Two sweeping brushes on a floor robot each have a small gearbox; this is its lower housing, 120,000 a year. Datum: motor axis, x toward the brush axis, z from the floor, mm.
- Lid with motor closes it at z 31.4; its screws, 2.2 mm, are at (24, ±11.4).
- Two fixed steel pins, 1.5 x 12, at x 9.5 and 19, feet at z 20.1. Their gears start at z 24.6 and 22, each with a pinion 6.2 across and 3.3 high, and are 14.8 across above it.
- Output gear, nylon, 20.8 across, at x 31.5, from z 22; its 7 mm shaft leaves downward, narrowing by 0.7° a side, and a 3.6 mm stub on top turns in the lid.
- Chassis bosses at z 20.2: (9, ±15.4) and (-16.5, 0), for 2.2 mm screws.
- Felt washer round the shaft, 14 across with a 7 mm hole, z 14 to 16 uncompressed.
- Output: 170 rpm, 0.04 N m peak.
- Hair and grit below; grease must stay inside.

The output gear, with teeth at 20°, pushes with 0.04/(0.01 x cos 20°) = 4.3 N at most, and the shaft slides at only 0.06 m/s. Acetal can carry that itself, so the housing is its own bearing. A sleeve 6.2 mm long holds the nylon shaft with 0.2 mm of play, at no more than about 0.1 MPa, since the lid steadies the stub and takes a share. The bore tapers with the shaft, which lets the core draw.

The sleeve ends at z 15.7 and presses the felt by 0.3 mm. That closes the felt's faces, but not its hole: there the shaft has narrowed to 6.83 mm, and a 7 mm hole leaves 0.09 mm a side for hair and grease to pass. The felt's designer is therefore asked for a hole of 6.5 mm, which touches the shaft all round, even with the sleeve's play. The felt's other sizes stay, so the sleeve presses it just the same.

Walls and floor are about 1.5 mm thick. The round end leaves 0.6 mm around the output gear. The pins are pressed into bosses, with 0.015 mm of interference, and the boss tops stand 0.1 mm below the gears as thrust faces.

Three ears take the chassis screws, and two posts in the side walls the lid's. Injection moulding forms all of this in one piece, so the shaft's bore and the pins keep their distances.

The part in build123d (millimetres):

```python
"""Brush case."""

from math import copysign
from build123d import *

THIN = 1.5
DRAFT = 0.7
RIB_ROOT = 0.5
SMALL_PILOT = 1.7
SMALL_CLEAR = 2.4
SMALL_BOSS = 4.4
PIN_FIT = 0.015
LEAD_IN = 0.3
RADIUS = 150
MODULE = 0.5
PINION_TEETH = 10
IDLER_TEETH = 28
BRUSH_TEETH = 40
GEAR_FACE = 2.3
PINION_FACE = 3.3
END_PLAY = 0.3
THRUST_PLAY = 0.1
GEAR_PIN = 1.5
PIN_BOSS = 3.5
BRUSH_PIN_FOOT = 20.1
GEAR_STEP = GEAR_FACE + END_PLAY
CENTRES = MODULE * (PINION_TEETH + IDLER_TEETH) / 2
JOURNAL = 7
BRUSH_REACH = 2 * CENTRES + MODULE * (PINION_TEETH + BRUSH_TEETH) / 2
BRUSH_BOX_R = 12.6
BRUSH_BOX_FOOT = 20.2
BRUSH_PLANE = 22
BRUSH_RIM = 31.4
BRUSH_EARS, BRUSH_LID_SCREWS = ((9, 15.4), (9, -15.4), (-16.5, 0)), ((24, 11.4), (24, -11.4))
FELT_TOP = 15.7


def oblong(x0, x1, y0, y1=None, r=0):
    """A rectangle between those edges; with one y, to both sides of the middle."""
    y0, y1 = (-y0, y0) if y1 is None else (y0, y1)
    with BuildSketch() as sketch:
        with Locations(((x0 + x1) / 2, (y0 + y1) / 2)):
            RectangleRounded(abs(x1 - x0), abs(y1 - y0), r) if r else Rectangle(abs(x1 - x0), abs(y1 - y0))
    return sketch.sketch


def centred(length, width, r=0):
    return oblong(-length / 2, length / 2, width / 2, r=r)


def disc(d, x=0, y=0):
    with BuildSketch() as sketch:
        with Locations((x, y)):
            Circle(d / 2)
    return sketch.sketch


def stadium(a, b, width):
    with BuildSketch() as sketch:
        SlotCenterPoint(((a[0] + b[0]) / 2, (a[1] + b[1]) / 2), b, width)
    return sketch.sketch


def outline(*points, plane=Plane.XY):
    """A closed outline; a point of four numbers is an arc through the first two to the last two, and a third number rounds that corner."""
    plain = [p[:2] if len(p) == 3 else p for p in points]
    pairs = zip(plain, [*plain[1:], plain[0]])
    face = Face(Wire([Edge.make_three_point_arc(a[-2:], b[:2], b[2:]) if len(b) == 4 else Edge.make_line(a[-2:], b) for a, b in pairs]))
    for *corner, r in (p for p in points if len(p) == 3):
        face = face.fillet_2d(r, face.vertices().sort_by_distance(corner)[:1])
    return Sketch([plane * (face if face.normal_at().Z > 0 else -face)])


def turned(*points, arc=360):
    """The outline (r, z) turned about z; a part of a turn is centred on +x."""
    return Solid.revolve(outline(*points, plane=Plane.XZ).face(), arc, Axis.Z).rotate(Axis.Z, -arc / 2 if arc < 360 else -90)


def prism(sketch, z0, z1, draft=DRAFT):
    """The sketch drawn from z0 to z1, up or down, narrowing by the draft as it goes."""
    solids = []
    for face in sketch.faces():
        solid = Solid.extrude(face.moved(Pos(0, 0, z0)), (0, 0, z1 - z0))
        walls = [f for f in solid.faces() if f.bounding_box().size.Z > abs(z1 - z0) / 2]
        solids.append(solid.draft(walls, Plane((0, 0, z0), z_dir=(0, 0, z1 - z0)), draft) if draft else solid)
    return solids[0] if len(solids) == 1 else Part(solids)


def level_edges(shape, z):
    return [edge for edge in shape.edges() if all(abs((edge @ t).Z - z) < 0.001 for t in (0, 0.3, 0.6))]


def roots(shape, z, way):
    """The edges at which walls leave the floor at z, that way along z."""
    return [edge for edge in level_edges(shape, z) if shape.is_inside(edge @ 0.5 + Vector(0, 0, 0.04 * way), 0.02)]


def rooted(wall, z, r):
    """The wall with a fillet round its foot, which stands at z."""
    way = copysign(1, wall.center().Z - z)
    floor = prism(centred(4 * RADIUS, 4 * RADIUS), z, z - way, 0)
    whole = wall.fuse(floor).solid()
    return whole.fillet(r, roots(whole, z, way)).cut(floor).solid()


def rounded(room, z, r):
    """The room with the edges of its floor, which lies at z, rounded."""
    return room.fillet(r, level_edges(room, z))


def pad(sketch, z0, z1, draft=DRAFT, root=0):
    """With a root, the wider end runs into its floor on that radius."""
    add([rooted(solid, z1 if draft < 0 else z0, root) if root else solid for solid in prism(sketch, z0, z1, draft).solids()])


def pocket(sketch, z0, z1, draft=DRAFT, root=0):
    add([rounded(solid, z0 if draft < 0 else z1, root) if root else solid for solid in prism(sketch, z0, z1, draft).solids()], mode=Mode.SUBTRACT)


def hole(d, z0, z1):
    pocket(disc(d), z0, z1, 0)


def bore(d, mouth, end, lead=LEAD_IN):
    """A hole with a lead-in at its mouth."""
    add(turned((0, mouth), (d / 2 + lead, mouth), (d / 2, mouth + copysign(lead, end - mouth)), (d / 2, end), (0, end)), mode=Mode.SUBTRACT)


def lead_in(d, mouth, way):
    """Bevels the mouth of a socket that is d across its corners, and goes in that way along z."""
    add(turned((0, mouth), (d / 2 + LEAD_IN, mouth), (d / 2 + LEAD_IN - 1.2, mouth + 1.2 * way), (0, mouth + 1.2 * way)), mode=Mode.SUBTRACT)


def pilot(d, mouth, end):
    """The hole for a thread-forming screw, with its lead-in."""
    lead = 0.3 if end > mouth else -0.3
    add(turned((0, mouth), (d / 2 + 0.25, mouth), (d / 2, mouth + lead), (d / 2 - 0.01 * abs(end - mouth), end), (0, end)), mode=Mode.SUBTRACT)


GEAR_AXES = [k * CENTRES for k in (1, 2, 3)]


def with_ears(sketch, places, d=SMALL_BOSS + 0.2):
    return sketch + [disc(d, *at) for at in places]


BRUSH_LEVELS = [BRUSH_PLANE + GEAR_FACE + PINION_FACE + k * GEAR_STEP for k in (1, 0)]  # upper faces of the compound gears


def brush_box_outline(inset=0):
    return stadium((0, 0), (BRUSH_REACH, 0), 2 * (BRUSH_BOX_R - inset))


floor = BRUSH_BOX_FOOT + THIN
with BuildPart() as case:
    pad(with_ears(brush_box_outline(), BRUSH_LID_SCREWS) + [stadium((x, y), (x + 3 * (y == 0), 0.8 * y), 5.6) for x, y in BRUSH_EARS], floor, BRUSH_BOX_FOOT, -DRAFT)
    pad(brush_box_outline(), floor, BRUSH_RIM)
    pocket(brush_box_outline(THIN + 0.1), floor, BRUSH_RIM, -DRAFT, RIB_ROOT)
    with Locations(*BRUSH_LID_SCREWS):
        pad(disc(SMALL_BOSS + 0.2), floor, BRUSH_RIM)
        pilot(SMALL_PILOT, BRUSH_RIM, floor)
    for x, z in zip(GEAR_AXES, BRUSH_LEVELS):
        with Locations((x, 0)):
            pad(disc(PIN_BOSS), floor, z - GEAR_FACE - PINION_FACE - THRUST_PLAY)
            pad(disc(PIN_BOSS), BRUSH_BOX_FOOT, BRUSH_PIN_FOOT - 1)
            bore(GEAR_PIN - PIN_FIT, z - GEAR_FACE - PINION_FACE - THRUST_PLAY, BRUSH_PIN_FOOT)
    with Locations((BRUSH_REACH, 0)):
        pad(disc(JOURNAL + 3.6), BRUSH_BOX_FOOT, FELT_TOP)
        pad(disc(JOURNAL + 3), floor, BRUSH_PLANE - THRUST_PLAY, 0)
        pocket(disc(JOURNAL + 0.2), BRUSH_PLANE, FELT_TOP)
        lead_in(JOURNAL + 0.2, BRUSH_PLANE - THRUST_PLAY, -1)
    with Locations(*BRUSH_EARS):
        hole(SMALL_CLEAR, BRUSH_BOX_FOOT, floor)

result = case.part
```
